- Seat for a rubber buffer under a gym machine's lever, close to the lever's pivot.
- Datum: the flat upper face of a steel frame tube with a 3.2 mm wall, on which the seat is fixed.
- With the lever down, its underside is about 45 mm above the datum.
- The buffer is bought: 40 mm across and 30 mm high, with an M8 stud 23 mm long. The tube has an 11 mm hole under the stud.
- If this buffer carries the lever alone, it takes about 500 N, and several times that when the lever is dropped.
- The frame is painted; the buffer must be replaceable.
- One per machine, 100 yearly.

The buffer fills 30 of the 45 mm, so the seat is 15 mm high. That height also gives the M8 stud nearly two diameters of thread, where the tube's wall alone would give 3 mm. The stud's last 8 mm pass through the wall and into the tube.

A slice of 38.1 mm mild steel bar supports almost the whole 40 mm buffer. The load is plain compression: even 2,500 N on about 1,090 mm² is 2.3 MPa.

The boss is turned, with its outer edges broken by 0.5 mm, and welded round its foot. The thread is cut after welding, so heat cannot distort it, and is masked from the powder coat.

CAD program (CadQuery, mm):

```python
"""Buffer boss."""

import cadquery as cq

BUFFER_BOSS_D = 38.1
BUFFER_BOSS_H = 15
BREAK = 0.5
bore = 8

result = (
    cq.Workplane("XY")
    .circle(BUFFER_BOSS_D / 2)
    .extrude(BUFFER_BOSS_H)
    .faces("<Z or >Z")
    .edges()
    .chamfer(BREAK)
    .faces(">Z")
    .workplane()
    .hole(bore)
)
```
